- Carries one end of a lift's lower return shaft on top of a robot's beam.
- Shaft axis: 31.8 mm above the beam top, parallel to the beam and 12.7 mm in from the outer edge of its 50.8 mm wide top. A 1.5 mm levelling shim lies on the beam.
- Bearing: 28.575 mm outside diameter, 7.9 mm wide, with a flange 31.1 mm across and 1.6 mm thick on the sprocket side.
- The face behind that flange lies 14.8 mm from the sprocket's mid-plane.
- The chain sweeps a radius of 25.2 mm about the axis. It is 6 mm wide over its plates and 7.9 over its pins.
- Load: 700 N upward at the bearing, when the lift is driven hard onto its lower stop.
- The beam's 3.2 mm top may be drilled. Eight a year.

A length of 6061 angle already has the two faces this needs, so it is sawn to 34.9 mm, drilled for two screws and bored for the bearing. The upright leg is 3.2 mm thick, and its seat is 0.02 mm under the bearing's size for a light press, with a small lead-in.

The foot runs 63.5 mm under the sprocket. The chain clears it by only 1.9 mm, less than the height of a screw head, so no screw can sit below the chain. An M4 screw goes 9 mm from the heel, where its small head ends 2.2 mm short of the chain's plates. An M5 screw goes at 49 mm, well beyond them.

The 700 N pull bends the foot most at the M4 hole. The bearing's middle lies 0.85 mm from the heel's outer face, which makes the lever 8.15 mm. With 30.4 mm of metal left, the stress is 700 x 8.15/(30.4 x 3.2²/6) = 110 MPa, under half of the alloy's yield.

The part in FreeCAD (millimetres):

```python
"""Shaft bracket.

x runs from the heel towards the sprocket, y = 0 is under the shaft's axis, and z = 0 is the foot's underside, on the shim 1.5 above the beam's top.
LOWER_Z (the shaft's axis) and BEAM_TOP are heights above the floor.
"""

import FreeCAD as App
import Part
from FreeCAD import Vector

INCH = 25.4
X, Y, Z = Vector(1, 0, 0), Vector(0, 1, 0), Vector(0, 0, 1)
CLEAR = {3: 3.4, 4: 4.5, 5: 5.5, 6: 6.6}
EIGHTH = 3.2
BEAM_TOP = 5.5 * INCH
BIG_BEARING = (28.575, 31.1, 7.9, 20.0)
PRESS = 0.02
SEAT_CHAMFER = 0.4
BIG_SEAT = BIG_BEARING[0] - PRESS
LOWER_Z = 171.5
BRACKET_SIZE, SHIM_T = (63.5, 50.8, 34.9), 1.5
BRACKET_SCREWS = {9.0: 4, 49.0: 5}  # from the heel, and size; the small head stays 2 to one side of the chain's plates
BRACKET_Z = BEAM_TOP + SHIM_T


def drill(part, points, way, d, depth):
    return part.cut([Part.makeCylinder(d / 2, depth, Vector(*p), way) for p in points])


def cones(part, points, way, d, depth):
    """Lead-ins and countersinks of 90 degrees, d across at points."""
    return part.cut([Part.makeCone(d / 2, d / 2 - depth, depth, Vector(*p), way) for p in points])


def lead_in(part, points, way, d):
    return cones(part, points, way, d + 2 * SEAT_CHAMFER, 2 * SEAT_CHAMFER)


def angle(first, second, wall, length):
    """A length of angle about y = 0, its heel on the y axis, one leg along x and one along z."""
    points = [(0, 0), (first, 0), (first, wall), (wall, wall), (wall, second), (0, second), (0, 0)]
    outline = Part.makePolygon([Vector(x, -length / 2, z) for x, z in points])
    return Part.Face(outline).extrude(Y * length)


foot, high, wide = BRACKET_SIZE
bracket = angle(foot, high, EIGHTH, wide)
bracket = drill(bracket, [(0, 0, LOWER_Z - BRACKET_Z)], X, BIG_SEAT, EIGHTH)
bracket = lead_in(bracket, [(EIGHTH, 0, LOWER_Z - BRACKET_Z)], -X, BIG_SEAT)
for x, d in BRACKET_SCREWS.items():
    bracket = drill(bracket, [(x, 0, 0)], Z, CLEAR[d], EIGHTH)

result = bracket
Part.show(result)
```
